This hub sits on the breaker end of a door-operated rotary handle. It passes up to 8 N m, either way, from an 8 mm square shaft to a crank. Depths run from the bracket's front face.

- Greased brass bush: 14 mm bore, from the face to 10 mm behind it.
- Crank: 3 mm thick, its front 10.25 mm behind the face, with a 12.1 mm square hole whose sides lie parallel to the shaft's. It stays on for good.
- A sliding plate passes 15.5 mm behind the face. Nothing may touch it.
- Shaft: cut on site and slid in from the front. Its end sits 8 ± 4 mm behind the face. Once fixed, it must resist a 450 N pull.

Play in the bush may let the shaft's tip, 492 mm in front, drop 3 mm at most. We need 20,000 a year.

The hub joins a square shaft to a crank and must run true in a short bush, so I turn it from S355 bar. A 13.95 mm journal leaves 0.05 mm of play. At the shaft's tip that becomes 0.05 / 10 × 492 = 2.5 mm.

In front, a 17 mm head rests on the bush. Behind, the tail has 12 mm flats that drive the crank, and its end is riveted out to a 16 mm rim that keeps the crank on. The rim's round 8.3 mm hole stops the shaft's corners before they reach the sliding plate.

The 8.1 mm square runs through the bar for broaching. An 8.3 mm pilot hole leaves only the corners to cut.

One M4 screw from the side holds the shaft and lets the fitter set its depth. At 1.8 N m it presses with 1.8 / (0.2 × 0.004) = 2,250 N. Two faces at friction 0.15 hold 675 N.

CAD program (FreeCAD, mm):

```python
"""Hub."""

import FreeCAD as App
import Part
from FreeCAD import Vector

SQUARE = 8.1
HUB_D, HUB_H, CLAMP_Z = 17, 14, 10
PILOT_D = 8.3
HUB_JOURNAL, TAIL_FLATS, TAIL_HEAD = 13.95, 12, (16, 0.8)  # a square tail drives the crank; its riveted rim stops the shaft
BUSH_L = 10
HUB_PLAY = 0.25
CRANK_T = 3
CRANK_Z = -BUSH_L - HUB_PLAY
TAIL_Z = CRANK_Z - CRANK_T


def make_ring(bore, outside, height):
    return Part.makeCylinder(outside / 2, height).cut(Part.makeCylinder(bore / 2, height))


def square_bar(side, z, height):
    """A square bar, centred on the Z axis, that stands on z."""
    return Part.makeBox(side, side, height, Vector(-side / 2, -side / 2, z))


head = make_ring(PILOT_D, *TAIL_HEAD).translated(Vector(0, 0, TAIL_Z - TAIL_HEAD[1]))

hub = Part.makeCylinder(HUB_D / 2, HUB_H)
rim = [e for e in hub.Edges if e.BoundBox.ZMin > HUB_H - 0.01]
hub = hub.makeChamfer(0.5, rim)
hub = hub.fuse(Part.makeCylinder(HUB_JOURNAL / 2, -TAIL_Z, Vector(0, 0, TAIL_Z)))

# flats of the tail
hub = hub.cut(square_bar(HUB_D, TAIL_Z, CRANK_T).cut(square_bar(TAIL_FLATS, TAIL_Z, CRANK_T)))

# square bore with its round pilot, whose seam is turned into a corner of the square
pilot = Part.makeCylinder(PILOT_D / 2, HUB_H - TAIL_Z, Vector(0, 0, TAIL_Z))
hub = hub.cut(pilot.rotated(Vector(0, 0, 0), Vector(0, 0, 1), 45))
hub = hub.cut(square_bar(SQUARE, TAIL_Z, HUB_H - TAIL_Z))

hub = hub.fuse(head)
hub = hub.cut(Part.makeCylinder(2, HUB_D, Vector(0, 0, CLAMP_Z), Vector(0, 1, 0)))  # M4

result = hub
Part.show(result)
```
